- Two stacks of battery cells, 97 kg together, stand on the lips of two steel channels that cross the cabinet's floor. This part ties the ends of both lips to the cabinet's side wall, so that they don't rock when the cabinet is wheeled over a sill.
- Datum: the wall's inner face, the lips' top face, the middle of the depth.
- Lips: 2 mm steel, lying from 24 to 44 mm in front of the middle and from 22 to 42 mm behind it. They end 21.5 mm from the left wall and 18.5 mm from the right one.
- Walls: 1.5 mm steel, flat from 5 mm above the lips up.
- The stacks' sides begin 41.8 mm from the right wall.
- Load: a fore-and-aft jolt of 1 g, about 475 N at each wall.
- Everything is welded, then powder coated.
- Two per cabinet, 20,000 a year; one part must suit both walls.

A plain L does this: one leg on the wall, one foot on the lips. I make it of 2 mm DC01, which welds to both neighbours, and cut and bend it in a progressive die.

The foot reaches 40 mm from the wall. It laps the lips by 18.5 mm on the left and 21.5 mm on the right, enough for stitch welds, and stays 1.8 mm clear of the stacks. The leg is 35 mm high, which spreads the pull over the thin wall.

At 130 mm long the angle runs at least 21 mm past the far edge of each lip. It is symmetrical about its middle, so the same part turned round fits the other wall. The jolt acts in the plane of the foot: 475 N over 130 x 2 mm is under 2 MPa, so the gauge is there for welding and handling, not for strength.

The part in build123d (millimetres):

```python
"""Side angle. Ties the lips of both channels to a side, which lies at x = 0."""

from build123d import *

HEAVY_SHEET = 2
ANGLE_L, ANGLE_FOOT, ANGLE_LEG = 130, 40, 35


def bent(points, thickness, radius=None):
    """The section of a bent strip about its middle line; the inside radius is one thickness unless given."""
    with BuildSketch() as sketch:
        with BuildLine():
            FilletPolyline(*points, radius=(radius or thickness) + thickness / 2)
        trace(line_width=thickness)
    return sketch.sketch


middle = HEAVY_SHEET / 2
with BuildPart() as angle:
    with BuildSketch(Plane.XZ):
        add(bent([(middle, ANGLE_LEG), (middle, middle), (ANGLE_FOOT, middle)], HEAVY_SHEET))
    extrude(amount=ANGLE_L / 2, both=True)

result = angle.part
```
